Forty times a year we need the fixed housing in which a manipulator's column turns. It stands on a pedestal flange of 300 mm diameter, 20 mm thick, with a turned 148 mm bore and eight M16 screws coming up from below on a 250 mm circle. Take that flange's top face as zero. The column's 80 mm spindle runs in two tapered roller bearings, 80 × 125 × 29 mm with 22 mm cups. Their inner rings end at +172 mm and at -20 mm. A 100 × 125 × 12 mm lip seal runs on the spindle above them. A fixed brake disc lies on top at +190 mm, held by six M6 screws on a 160 mm circle. The bearings pass 4.9 kNm, about 30 kN on each, and need regreasing.

A solid bar for this shape would weigh about 114 kg, and the finished part weighs about 31 kg. So I cast it in ductile iron in sand, which a single pattern can serve at 40 a year, and turn only the working faces. The barrel stays as cast with 1.2 degrees of draft, and a 10 mm fillet leads it into the flange.

Both cups back onto one 110 mm shoulder, at +9 and +143 mm, so their load lines spread apart and resist the moment. The seats are bored 0.04 mm under 125 mm for a press fit. The upper seat runs on to the top and takes the seal too.

A 147.6 mm spigot, 15 mm long, centres the housing in the flange. The M16 threads are in its own 20 mm flange. A grease nipple hole at +100 mm opens between the bearings.

The part in CadQuery (millimetres):

```python
"""Slew housing."""

import math
import cadquery as cq

SEAT_FIT = 0.04
TUBE_D = 190
FLANGE_D, FLANGE_T, FLANGE_PCD, FLANGE_BORE = 300, 20, 250, 148
SLEW_H, SLEW_SPIGOT, SLEW_SHOULDER = 190, 15, 110  # the spigot ends inside the flange's turned bore
SLEW_DRAFT, SLEW_FILLET = 1.2, 10  # the housing's barrel stays as cast
SLEW_BEARING = (80, 125, 29, 22)  # 32016 X: bore, outside, width, cup
SLEW_LOW, SLEW_HIGH = 9, 143  # the cups' shoulders above the flange joint
SLEW_DISC_PCD = 160
GREASE_Z = 100
PITCH = {5: 0.8, 6: 1, 8: 1.25, 10: 1.5, 12: 1.75, 16: 2, 27: 2}


def polar(r, degrees):
    return r * math.cos(math.radians(degrees)), r * math.sin(math.radians(degrees))


def barrel_r(z):
    """The slew housing's outside radius; at the grease nipple's height it is 95, as on the 190 mm column tube above the housing."""
    return TUBE_D / 2 + (GREASE_Z - z) * math.tan(math.radians(SLEW_DRAFT))


FLANGE_SCREWS = [polar(FLANGE_PCD / 2, 22.5 + 45 * k) for k in range(8)]
DISC_SCREWS = [polar(SLEW_DISC_PCD / 2, 60 * k) for k in range(6)]


def tapped_hole(d, depth):
    """A blind thread, with the tap drill's hole three pitches deeper."""
    pitch = PITCH[d]
    core, floor = (d - pitch) / 2, -depth - 3 * pitch
    points = [(0, 0), (d / 2, 0), (d / 2, -depth), (core, -depth), (core, floor), (0, floor - 0.6 * core)]
    return cq.Workplane("XZ").polyline(points).close().revolve(360, (0, 0, 0), (0, 1, 0)).val()


seat, pilot = (SLEW_BEARING[1] - SEAT_FIT) / 2, FLANGE_BORE / 2 - 0.2
housing = (
    cq.Workplane("XZ")
    .polyline([
        (seat, -SLEW_SPIGOT + 1), (seat + 1, -SLEW_SPIGOT),
        (pilot - 1, -SLEW_SPIGOT), (pilot, -SLEW_SPIGOT + 1),
        (pilot, 0),
        (FLANGE_D / 2 - 1, 0), (FLANGE_D / 2, 1),
        (FLANGE_D / 2, FLANGE_T),
        (barrel_r(FLANGE_T), FLANGE_T),
        (barrel_r(SLEW_H), SLEW_H),
        (seat + 1, SLEW_H), (seat, SLEW_H - 1),
        (seat, SLEW_HIGH),
        (SLEW_SHOULDER / 2, SLEW_HIGH),
        (SLEW_SHOULDER / 2, SLEW_LOW),
        (seat, SLEW_LOW),
    ])
    .close()
    .revolve(360, (0, 0, 0), (0, 1, 0))
)

# the barrel's foot on the flange
foot = barrel_r(FLANGE_T) + 1
housing = housing.edges(
    cq.selectors.BoxSelector((-foot, -foot, FLANGE_T - 1), (foot, foot, FLANGE_T + 1), boundingbox=True)
).fillet(SLEW_FILLET)

flange_holes = (
    cq.Workplane("XY", origin=(0, 0, -1))
    .pushPoints(FLANGE_SCREWS)
    .circle(16 / 2)
    .extrude(FLANGE_T + 2)
)
housing = housing.cut(flange_holes)

disc_thread = tapped_hole(6, 12)
disc_holes = (
    cq.Workplane("XY", origin=(0, 0, SLEW_H))
    .pushPoints(DISC_SCREWS)
    .eachpoint(lambda loc: disc_thread.moved(loc), useLocalCoordinates=True)
)
housing = housing.cut(disc_holes)

# grease nipple
grease_hole = cq.Workplane("XZ", origin=(0, TUBE_D / 2 + 0.2, GREASE_Z)).circle(10 / 2).extrude(45)
housing = housing.cut(grease_hole)

result = housing
```
